At each end of a servo motor's rotor we need a ring that closes the core and gives metal to remove for balancing. The same ring should fit both ends: 20,000 a year for 10,000 motors.

It presses on a shaft seat of 30.04 mm. The core is a stack of sheets with five 6 mm holes on a 45 mm circle, through which the press tool's pins pass. Midway between them, on the same circle, five pegs of 1.6 mm stand 0.25 mm out of the last sheet. The magnets lie on the core from 30.5 to 34.2 mm radius and must not slip out endways, nor may their field be shorted. The stator's bore is 70.5 mm. Speed reaches 5,000 rpm.

The ring lies right beside the magnets' ends, so it has to be non-magnetic: stainless 304, stamped from 2 mm sheet in a compound die. The bore is then ground to 30 mm, since a sheared edge would not hold a 0.04 mm press fit.

At 66 mm outside, the ring covers 2.5 mm of the magnets' 3.7 mm thickness and stays 2.25 mm clear of the stator.

Ten 6 mm holes on the 45 mm circle do two jobs. Five let the press pins through and five clear the pegs, so one ring serves either end and lies flat on the core.

Outside the holes a band 7.5 mm wide is left for balancing. A 4 mm hole drilled through it at 28 mm radius stays clear of the magnets and removes 0.2 g, a correction of 5.6 g mm.

The part in build123d (millimetres):

```python
"""Balance ring. Two of them shut the stack in; their holes take the press's pins and the last sheet's pegs. Each rotor is balanced by drilling them as it needs."""

import math
from build123d import *

CORE_SEAT_D = 30
STACK_HOLES, STACK_PCD, STACK_HOLE_D, BALANCE_D, BALANCE_T = 5, 45, 6, 66, 2


def polar(radius, degrees):
    return radius * math.cos(math.radians(degrees)), radius * math.sin(math.radians(degrees))


def circle_of(pcd, count, start=0):
    return [polar(pcd / 2, start + k * 360 / count) for k in range(count)]


def ring(outside, inside, height):
    with BuildPart() as part:
        with BuildSketch():
            Circle(outside / 2)
            Circle(inside / 2, mode=Mode.SUBTRACT)
        extrude(amount=height)
    return part.part


with BuildPart() as balance:
    add(ring(BALANCE_D, CORE_SEAT_D, BALANCE_T))
    with Locations(circle_of(STACK_PCD, 2 * STACK_HOLES)):
        Hole(STACK_HOLE_D / 2)

result = balance.part
```
